Kitchen counters are wet and smooth, and a lettuce cutter pulled by hand must not skate or scratch them. Each of its four legs ends in a vertical metal peg that needs a foot.

- Heights are from the counter. The peg's end face is at 12 mm and measures Ø10.8. It widens to a Ø13.2 barb at 18 mm, then steps back to Ø12 up to 35 mm, where the leg flares out.
- The foot carries up to 125 N.
- It must stay on when the cutter is lifted, yet come off by hand for replacement.
- It meets water, salad oil and detergent.
- A pan slides past 16.5 mm from the peg's axis.
- Needed: 12,000 a year.

Oil and detergent point to nitrile rubber, and a small solid of revolution in these numbers suits compression moulding.

The bore is a plain Ø10.8, the size of the peg's tip, so the foot starts on easily. It then stretches 11% over the Ø12 shank and 22% over the barb, and that grip holds it without glue. The bore is 18 mm deep and ends at 30 mm, below the flare of the leg.

Under the peg there are 12 mm of solid rubber, so metal never nears the counter. The underside is a ball of 10 mm radius, which sits the same way even if the leg leans slightly. The widest line, Ø20, is where the mould parts, and it keeps 6.5 mm from the pan. Above it the foot tapers to Ø15, leaving a 2.1 mm lip that a thumb can roll off the peg.

CAD program (CadQuery, mm):

```python
"""Foot."""

import math

import cadquery as cq

PEG_Z = 12
FOOT_D, FOOT_TOP_D, FOOT_H = 20, 15, 30
FOOT_BORE = 10.8


r = FOOT_D / 2


def ball(angle):
    a = math.radians(angle)
    return (r * math.cos(a), r + r * math.sin(a))


foot = (
    cq.Workplane("XZ")
    .moveTo(0, 0)
    .threePointArc(ball(-90 + 97 / 2), ball(-90 + 97))
    .lineTo(FOOT_TOP_D / 2, FOOT_H)
    .lineTo(FOOT_BORE / 2, FOOT_H)
    .lineTo(FOOT_BORE / 2, PEG_Z)
    .lineTo(0, PEG_Z)
    .close()
    .revolve(360, (0, 0, 0), (0, 1, 0))
    .faces(">Z")
    .edges()
    .fillet(0.6)
)

result = foot
```
